We need the inner one of two concentric shafts in a robot's forearm. It turns the wrist's spin gearing from a gear behind the elbow: 23 N m at peak, up to 2,870 rpm, both directions.

z counts from the front bevel gear's apex, in mm. That gear has a 17.00 bore, an inner lip at z 20 and a hub that ends at 55. The rear gear has a 16.96 bore from 1,732.5 to a lip at 1,756. Both have keyways for 5 mm keys, 18 long. Between them the shaft runs directly in needle bearings of 17 bore at z 60.5 to 72.5 and 1,715 to 1,727, and in plain bushes of 17.1 bore at 600 to 630 and 1,157.5 to 1,187.5. It is threaded through these from the front, rear end first. The gears go on tight, and the shaft must not be bent in fitting them. 400 a year.

The needles roll on the shaft itself, so its surface has to be hard and round. I saw it from C45 bright bar, induction-harden it and grind it to 16.99 mm.

It runs from z 20 to 1,756, 1,736 mm in all, and each end stops on its gear's lip. Only the front 35 mm is larger, at 17.03, for a 0.03 press in the front gear. The rear end keeps the running size because it must pass every bearing on its way in. The rear gear's smaller bore gives the same press there.

At 23 N m the plain section sees 24 MPa. The longest free span is about 560 mm, with a critical speed near 6,600 rpm, well above 2,870.

Pushing a gear onto so slender a shaft could buckle it. An M8 thread in each end lets a screw draw the gear on instead. A round-ended keyseat near each end takes the key.

Each end has a 0.5 mm chamfer. The shaft has only 0.01 mm to spare in the needle bearings, so a sharp rear edge would catch the needles on its way in. The chamfer also starts each end in its gear.

The part in build123d (millimetres):

```python
"""Drive shaft."""

import math
from typing import NamedTuple
from build123d import *

WAYS = {"+X": (1, 0, 0), "-X": (-1, 0, 0), "+Y": (0, 1, 0), "-Y": (0, -1, 0), "+Z": (0, 0, 1), "-Z": (0, 0, -1)}


def facing(way, x=0, y=0, z=0):
    """The plane through a point that looks along an axis; on upright planes the second coordinate is the height."""
    across = {"+X": "+Y", "-X": "-Y", "+Y": "-X"}.get(way, "+X")
    return Plane((x, y, z), WAYS[across], WAYS[way])


def moved(plane, x=0, y=0, z=0):
    return Plane(plane.from_local_coords((x, y, z)), plane.x_dir, plane.z_dir)


class Seat(NamedTuple):
    """A machined round recess with a flat floor, and a lead-in at its mouth."""
    at: Plane
    d: float
    depth: float
    lead: float = 0


class Groove(NamedTuple):
    """A groove in a bore, from the plane inward."""
    at: Plane
    d: float
    width: float


class Holes(NamedTuple):
    """Drilled holes: "clear", "blind", "tap" (blind), "tap through", "ream" (blind) or "ream through", with a counterbore (d, depth) if they have one."""
    at: Plane
    spots: list
    d: float
    depth: float
    kind: str = "clear"
    cbore: tuple = ()


UPPER_LEN = 1600
PITCH = {3: 0.5, 4: 0.7, 5: 0.8, 6: 1, 8: 1.25, 10: 1.5, 12: 1.75, 16: 1.5, 20: 2.5}  # M16 is the fine thread of cable glands
PRESS = 0.03
K5 = 0.01
KEY_W = {17: 5, 30: 8, 35: 6}  # key width by shaft diameter; this shaft uses the 17's, which is DIN 6885's
KEY_SUNK = {5: 3, 6: 3.5, 8: 4, 10: 5}
KEY_PROUD = {5: 2, 6: 2.5, 8: 3, 10: 3}
CHAMBER_BACK = 152
SMALL_HUB_END = 55
DRIVE_SHAFT_D = 17


def turned(profile, at=Plane.XY, mode=Mode.ADD):
    """Revolves (radius, height) corners about the plane's axis; a third number rounds that corner."""
    revolve(outline(profile, Plane(at.origin, at.x_dir, -at.y_dir)), Axis(at.origin, at.z_dir), mode=mode)


def outline(points, at=Plane.XY):
    """A sketch through corners; a third number rounds that corner."""
    with BuildSketch(at) as sketch:
        with BuildLine():
            Polyline([p[:2] for p in points], close=True)
        make_face()
        for p in points:
            if len(p) > 2:
                fillet(sketch.vertices().sort_by_distance((*p[:2], 0))[0], p[2])
    return sketch.sketch


def rod(at, d, z0, z1, bore=0, mode=Mode.ADD):
    turned([(bore / 2, z0), (d / 2, z0), (d / 2, z1), (bore / 2, z1)], at, mode)


def key(shaft, width, z0, z1, mode=Mode.ADD):
    """A round-ended key on +x of a shaft, or its seat."""
    sunk, proud = KEY_SUNK[round(width)], KEY_PROUD[round(width)]
    with BuildSketch(facing("+X", shaft / 2 - sunk, 0, (z0 + z1) / 2)) as plan:
        SlotOverall(z1 - z0, width, rotation=90)
    extrude(plan.sketch, sunk + proud, mode=mode)


def drill_point(d):
    return d / 2 / math.tan(math.radians(59))


def drilled_depth(holes):
    """How deep the drill goes with its full diameter."""
    return holes.depth + {"tap": 3 * PITCH.get(holes.d, 0), "ream": 2}.get(holes.kind, 0)


def cut_profile(cut):
    """What a machined feature takes away, as (radius, height) corners."""
    r = cut.d / 2
    if isinstance(cut, Groove):
        return [(0, 0), (r, 0), (r, -cut.width), (0, -cut.width)]
    if isinstance(cut, Seat):
        return [(0, 0), (r + cut.lead, 0), *([(r, -cut.lead)] if cut.lead else []), (r, -cut.depth), (0, -cut.depth)]
    mouth = [(cut.cbore[0] / 2, 0), (cut.cbore[0] / 2, -cut.cbore[1]), (r, -cut.cbore[1])] if cut.cbore else [(r, 0)]
    if cut.kind == "blind":
        return [(0, 0), *mouth, (r, -cut.depth), (0, -cut.depth - drill_point(cut.d))]
    if cut.kind in ("tap", "ream"):
        core, deep = r - (PITCH[cut.d] if cut.kind == "tap" else 0.08) / 2, drilled_depth(cut)
        return [(0, 0), *mouth, (r, -cut.depth), (core, -cut.depth), (core, -deep), (0, -deep - drill_point(2 * core))]
    return [(0, 0), *mouth, (r, -cut.depth), (0, -cut.depth)]


def machine(*cuts):
    """Takes seats, grooves and holes out of the piece that is being built."""
    for cut in cuts:
        with BuildPart() as tool:
            turned(cut_profile(cut))
        add([moved(cut.at, *p).location * tool.part for p in (cut.spots if isinstance(cut, Holes) else [(0, 0)])], mode=Mode.SUBTRACT)


KEY_LEN = 18
SHAFT_TRACK = DRIVE_SHAFT_D - K5  # the needles run on the drive shaft itself
SHAFT_REAR = CHAMBER_BACK + 7
LIP = 3
SHAFT_NOSE = 20
MITRE_KEY = 31
SHAFT_END = UPPER_LEN + SHAFT_REAR - LIP
DRAW_THREADS = [Holes(facing(way, z=z), [(0, 0)], 8, 14, "tap") for way, z in (("-Z", SHAFT_NOSE), ("+Z", SHAFT_END))]  # a screw draws each gear on, so the slender shaft isn't pushed
SHAFT_KEYS = (MITRE_KEY, SHAFT_END - 21)
END_CHAMFER = 0.5  # leads the rear end through the needles, and each end into its gear

with BuildPart() as shaft:
    rod(Plane.XY, SHAFT_TRACK, SHAFT_NOSE, SHAFT_END)
    rod(Plane.XY, DRIVE_SHAFT_D + PRESS, SHAFT_NOSE, SMALL_HUB_END)
    faces = shaft.faces().sort_by(Axis.Z)
    chamfer(faces[0].edges() + faces[-1].edges(), END_CHAMFER)
    for z in SHAFT_KEYS:
        key(DRIVE_SHAFT_D, KEY_W[DRIVE_SHAFT_D], z, z + KEY_LEN, Mode.SUBTRACT)
    machine(*DRAW_THREADS)

result = shaft.part
```
